- Closes the battery end of a pressure gauge in a spray gun's grip, and carries the cell's current to the gauge tube.
- Datum: a flat, 18.4 mm across, in the grip's heel. Depths run inwards.
- Body: 16.4 mm counterbore to 3 mm, M16 x 1 to 13.2 mm, 15 mm bore to 14.7 mm, then 14 mm.
- Gauge tube: metal, end face at 24.2 mm, 11.5 to 13.8 mm in diameter. Contact must be sure; 8 bar may push the tube outwards with 40 N.
- Cell: 11.6 mm in diameter, lying from 12.9 to 23.7 mm.
- Spring behind the cell: 11 mm outside, 10.5 mm free, 1.35 N/mm; about 5 N wanted.
- The user changes the cell. Thinner must stay out.
- 8,000 a year.

The current path decides where this plug lands. Its rim must press on the tube, so the head stops 0.4 mm short of the body and the thread's pull all goes into that contact. It is turned from aluminium and nickel-plated, because bare aluminium grows an insulating oxide.

The front is a sleeve, 13.8 mm outside and 11.9 mm inside, that surrounds the cell and reaches the tube. Its floor lies 6.1 mm deep, which leaves the spring 6.8 mm: 3.7 × 1.35 = 5 N.

The M16 x 1 thread has an O-ring in its relief. It seals on the counterbore's wall, so the seal doesn't depend on the head touching the body. The 18 mm head sits in the 18.4 mm flat. A 7 mm hex socket, 5 mm deep, leaves a closed floor 3.5 mm thick between the key and the cell.

The model, in CadQuery:

```python
"""Gauge plug.

Z = 0 is the underside of the head, 0.4 mm outside the flat in the grip's heel; Z points out of the grip.
GAUGE_STEP and PLUG_FACE are places along the grip's bore, also counted outwards: the step that the gauge tube stands on, and the flat.
"""

import math
import cadquery as cq

KEY_PLAY = 0.1
GROOVE_W = 2.1
GROOVE_DEPTH = 1.2
SEAL_DEPTH = 3
GAUGE_STEP = 17
PLUG_FACE = 113.2
GAUGE_BORE = 14
SEAL_BORE = 16.4
TUBE_L = 72
CELL_D = 11.6
THREAD_D, THREAD_PITCH, THREAD_START, THREAD_END = 16, 1, -12, 0
PLUG_KEY, PLUG_HEAD, PLUG_SOCKET, PLUG_FLOOR = 7, 3.5, 5, -6.5
PLUG_AT = PLUG_FACE + 0.4  # the plug lands on the tube, not on the body: that joint carries the cell's plus
PLUG_HOLE = PLUG_HEAD - PLUG_SOCKET - 1.5

top, key = GAUGE_STEP + TUBE_L - PLUG_AT, PLUG_KEY + KEY_PLAY
thread_root = THREAD_D - 1.4 * THREAD_PITCH
groove_root = SEAL_BORE - 2 * GROOVE_DEPTH
groove_z = THREAD_END - SEAL_DEPTH

# The half section from (diameter, z) corners
section = [
    (CELL_D + 0.3, top),
    (GAUGE_BORE - 0.2, top),
    (GAUGE_BORE - 0.2, THREAD_START),
    # male thread whose relief holds an O-ring
    (thread_root, THREAD_START),
    (THREAD_D, THREAD_START + (THREAD_D - thread_root) / 2),
    (THREAD_D, groove_z),
    (groove_root, groove_z),
    (groove_root, groove_z + GROOVE_W),
    (THREAD_D, groove_z + GROOVE_W),
    (THREAD_D, THREAD_END),
    # head and key socket
    (18, 0),
    (18, PLUG_HEAD),
    (key, PLUG_HEAD),
    (key, PLUG_HOLE),
    (0, PLUG_HOLE),
    (0, PLUG_FLOOR),
    (CELL_D + 0.3, PLUG_FLOOR),
]

plug = (
    cq.Workplane("XZ")
    .polyline([(d / 2, z) for d, z in section])
    .close()
    .revolve(360, (0, 0, 0), (0, 1, 0))
    .faces(">Z")
    .edges(cq.selectors.RadiusNthSelector(-1))
    .fillet(1)
)

hexagon = (
    cq.Workplane("XY", origin=(0, 0, PLUG_HEAD))
    .polygon(6, key / math.cos(math.pi / 6))
    .extrude(-PLUG_SOCKET)
)

result = plug.cut(hexagon)
```
